Across the top front of a 500 mm wide indoor control cabinet, a holder is needed for a sign that names the plant and can be changed: an acrylic strip of 492.5 x 51.5 x 2 mm. Taking x from the centre line and z from the ground, the welded front frame has M4 nuts at x = ±170, z = 956 and x = ±220, z = 972; the holder has room from z = 942 upward and 60 mm forward, over a door whose top edge is at z = 940. A 3 mm thick cap closes each end within the cabinet's width, with a plug 51 mm high and 15 mm deep, centred at z = 972.5 and 9.3 mm ahead of the frame; the sign's weight is the only load, and 600 are made a year.

To be changed, the sign slides in endwise along a groove between thin lips. Extrusion gives that in one piece, so the rail is sawn from a 6063 profile and drilled.

The channel is 55 mm high, 22 mm deep and 494 mm long, which leaves 3 mm for each cap. Its groove is 2.5 mm wide and 52 mm high, so the strip slides with 0.5 mm of play both ways. The lips are 1.2 mm thick. The lower ones rise to 5 mm and the upper ones hang down 3 mm; the strip, resting on the groove's floor, still stands 1 mm behind the upper lip.

Behind the groove lies a hollow of 15.6 x 52 mm for the cap's plug and the screw heads, which the sign then hides. The four holes are 5.5 mm for M4 screws. That gives 0.75 mm each way for the scatter of nuts in a welded frame.

The part in FreeCAD (millimetres):

```python
"""Header rail. An extruded channel, open to the front, whose lips hold the sign strip. Origin: its lower rear edge."""

import FreeCAD as App
import Part
from FreeCAD import Vector

WIDTH = 500
HEIGHT = 1000
OPENING_LOW = 195
OPENING_HIGH = 905
HEADER_H, HEADER_D, HEADER_WALL, HEADER_LIP_LOW, HEADER_LIP_HIGH = 55, 22, 1.5, 5, 3
HEADER_Z = HEIGHT - HEADER_H
CAP_T = 3
HEADER_L = WIDTH - 2 * CAP_T
STRIP_T, STRIP_PLAY, STRIP_LIP = 2, 0.5, 1.2
HEADER_ROOM = HEADER_D - HEADER_WALL - 2 * STRIP_LIP - STRIP_T - STRIP_PLAY  # behind the strip's groove
LEAF_X = 195
LEAF_SCREW_PITCH = 50
LEAF_SCREW_Z = 144
RAIL_NUT_X, STILE_NUT_X = LEAF_X - LEAF_SCREW_PITCH / 2, LEAF_X + LEAF_SCREW_PITCH / 2
RAIL_NUT_EDGE = OPENING_LOW - LEAF_SCREW_Z
HEADER_SCREW_Z = 972
HEADER_SCREWS = [(s * x, z) for x, z in ((RAIL_NUT_X, OPENING_HIGH + RAIL_NUT_EDGE), (STILE_NUT_X, HEADER_SCREW_Z)) for s in (-1, 1)]
CLEAR = {2.5: 2.9, 3: 3.4, 4: 4.5, 5: 5.5, 6: 6.6, 8: 9}


def bar(y, z, depth, height):
    """A bar over the rail's whole length, from its low corner in y and z."""
    return Part.makeBox(HEADER_L, depth, height, Vector(-HEADER_L / 2, y, z))


groove = -HEADER_D + STRIP_LIP
rail = bar(-HEADER_D, 0, HEADER_D, HEADER_H)
rail = rail.makeFillet(0.5, [e for e in rail.Edges if e.BoundBox.XLength > HEADER_L / 2])
rail = rail.cut(bar(-HEADER_WALL - HEADER_ROOM, HEADER_WALL, HEADER_ROOM, HEADER_H - 2 * HEADER_WALL))
rail = rail.cut(bar(groove, HEADER_WALL, STRIP_T + STRIP_PLAY, HEADER_H - 2 * HEADER_WALL))
rail = rail.cut(bar(-HEADER_WALL - HEADER_D, HEADER_LIP_LOW, HEADER_D, HEADER_H - HEADER_LIP_LOW - HEADER_LIP_HIGH))
for x, z in HEADER_SCREWS:
    rail = rail.cut(Part.makeCylinder(CLEAR[5] / 2, HEADER_WALL, Vector(x, 0, z - HEADER_Z), Vector(0, -1, 0)))

result = rail.removeSplitter()
Part.show(result)
```
